- A spacer on an eccentric shaft. It passes a lock nut's clamping force from a ball bearing's inner ring to a washer that holds another bearing.
- Datum: the washer's outer face, on the shaft's main axis. The shaft is 20 across here.
- Washer: 25.1 inside, 30 outside, with its centre 1.5 mm off the main axis.
- Ball bearing: its inner ring begins 28 mm from the datum and is 28.6 across. Seal and outer ring, which stand still, begin just outside it.
- It turns with the shaft at 1,350 rpm.
- 600 a year.

The two ends ask for different diameters. The washer's far edge runs 15 + 1.5 = 16.5 mm from the shaft's axis, so a 33 mm face covers it all round; a smaller one would leave part of its rim uncovered. At the bearing, 33 mm would rub on the seal. There I step down to a nose of 28, 4 mm long, which touches the inner ring alone.

The length is 28, as the gap asks. The bore is 20.1, so the sleeve slides over the 20 mm seat, and the nut's force reaches both ends.

It is a plain turned piece in free-cutting steel. Bore and outside have small chamfers at the nose end. Since it is round about the shaft's axis, it fits at any angle and adds no imbalance.

CAD program (OpenSCAD, mm):

```openscad
// Shaft sleeve. Its wide end covers the eccentric washer all round; its nose bears on the main bearing's inner ring.

$fn = 96;

SLEEVE_EDGE = 0.3;
MAIN_BEARING = [20, 47, 14];  // 6204-2RS and 6005-2RS, with C3 clearance because both rings are pressed
BIG_BEARING = [25, 47, 12];
COLLAR_Y = 4;
MAIN_Y = 47;
BIG_WASHER_T = 3;
SLEEVE_D = 33;
SLEEVE_NOSE = [28, 4];  // diameter, length
SLEEVE_L = MAIN_Y - COLLAR_Y - BIG_BEARING[2] - BIG_WASHER_T;

nose = SLEEVE_NOSE[0];
nose_l = SLEEVE_NOSE[1];
r = MAIN_BEARING[0] / 2 + 0.05;
R = SLEEVE_D / 2;
c = SLEEVE_EDGE;

// The outline is of (radius, z)
rotate_extrude()
    polygon([
        [r, 0],
        [R, 0],
        [R, SLEEVE_L - nose_l],
        [nose / 2, SLEEVE_L - nose_l],
        [nose / 2, SLEEVE_L - c],
        [nose / 2 - c, SLEEVE_L],
        [r + c, SLEEVE_L],
        [r, SLEEVE_L - c]
    ]);
```
